Background: a control box, 440 mm wide, 200 deep and 250 high, hangs by its back on a machine. This piece closes the back and top and holds the door's upper edge. Datum: the middle of the box's lower back edge; x sideways, y forward, z up.

- End plates, 1.5 mm thick, close both sides within the 440 mm
- The floor is a separate tray with air slots, welded to the back
- Four M6 screws at x = -128 and 132, z = 45 and 205 pass through a 5 mm panel inside, then the back, into hangers outside
- The box weighs 12 kg
- An 80 mm fan hangs under the top at x = 89, y = 92, with screws on a 71.5 mm square and a 76 mm opening; it blows out through a plain finger guard, which lies on the top under the same screws
- The door lies on y = 200; its upper M4 screws are at x = -195, 0 and 195, z = 236
- Dusty hall, 200 a year

One sheet makes the back, the top and a 24 mm lip behind the door. The three faces come from two folds, so there is no seam where the top meets the back and the lip. It is 1.5 mm DC01, laser-cut and bent, then welded to floor and ends and powder-coated.

The sheet is 437 mm long, so it fits between the two end plates. The 12 kg doesn't rest on thin sheet: the M6 screws clamp the back between the inner panel and the hangers, so it needs only clearance holes.

The lip stiffens the front edge and gives the door something to lie on. Sheet of 1.5 mm is too thin to tap for M4, so its three 5.4 mm holes take clinch nuts. The fan's opening and screw holes are cut in the same pass, and brushing along the outline breaks its edges by 0.3 mm. The round holes stay as cut, because clinch nuts need a sharp edge to grip.

A plain finger guard and a fan that blows outward can't keep the hall's dust out. The fan's opening faces up, so dust would fall in while the fan stands; while it runs, it would draw dust in through the floor's slots and the door's joint. So two changes are asked of the designer who chooses the fan and its guard, and both must come before the box is made: a filter guard for 80 mm fans in place of the plain one, and the fan turned over to blow inward, so that filtered air leaves by the slots and joints. The shell suits both, as the 76 mm opening and the four screw holes on their 71.5 mm square stay the same. The filter's mat needs regular cleaning, because a clogged one starves the box of cooling air.

The part in CadQuery (millimetres):

```python
"""Box shell, from the brief's datum. BACK and FRONT are the machine's: BACK (+y) points to the box's door."""

import cadquery as cq

SIDES = (-1, 1)
CLEAR = {3: 3.4, 4: 4.5, 5: 5.5, 6: 6.6, 8: 9, 10: 10.5}
SHEET = 1.5
CLINCH_HOLE = {3: 4.2, 4: 5.4, 6: 8.7}
EDGE_BREAK = 0.3  # on the cut edges that a hand meets, where the piece is too large to tumble
BOX_L = 440
BOX_D = 200
BOX_H = 250
HANGER_X = (-150, 110)
HANGER_ARM = 22
HANGER_BOX_Z = (45, 205)
FAN, FAN_HOLES = (89, 92), [(35.75 * a, 35.75 * b) for a in SIDES for b in SIDES]  # 80 mm fan
DOOR_HOLES = [(x, z) for x in (-195, 0, 195) for z in (14, BOX_H - 14)]

half = BOX_L / 2 - SHEET
lip_z = BOX_H - 24

# The folded sheet, bent at an inside radius of SHEET
body = (
    cq.Workplane("YZ", origin=(-half, 0, 0))
    .polyline([
        (BOX_D, lip_z),
        (BOX_D, BOX_H),
        (0, BOX_H),
        (0, 0),
        (SHEET, 0),
        (SHEET, BOX_H - SHEET),
        (BOX_D - SHEET, BOX_H - SHEET),
        (BOX_D - SHEET, lip_z),
    ])
    .close()
    .extrude(2 * half)
)
body = body.edges("|X and >Z").fillet(2 * SHEET)
body = body.edges("|X").filter(lambda e: abs(e.Center().z - (BOX_H - SHEET)) < 0.001).fillet(SHEET)

# Chamfers on the sheet's outline, on both faces; round holes stay as cut
body = (
    body.edges()
    .filter(lambda e: abs(e.Length() - SHEET) > 0.001)
    .filter(lambda e: abs(e.Center().x) > half - 0.001 or e.Center().z < lip_z + 0.001)
    .chamfer(EDGE_BREAK)
)

# Fan opening and its screw holes
top = cq.Workplane("XY", origin=(*FAN, BOX_H))
body = body.cut(top.circle(76 / 2).extrude(-SHEET))
body = body.cut(top.pushPoints(FAN_HOLES).circle(CLEAR[4] / 2).extrude(-SHEET))

# Hanger holes
body = body.cut(
    cq.Workplane("XZ")
    .pushPoints([(x + HANGER_ARM, z) for x in HANGER_X for z in HANGER_BOX_Z])
    .circle(CLEAR[6] / 2)
    .extrude(-SHEET)
)

# Clinch holes for the door, in the lip
body = body.cut(
    cq.Workplane("XZ", origin=(0, BOX_D, 0))
    .pushPoints(DOOR_HOLES[1::2])
    .circle(CLINCH_HOLE[4] / 2)
    .extrude(SHEET)
)

result = body
```
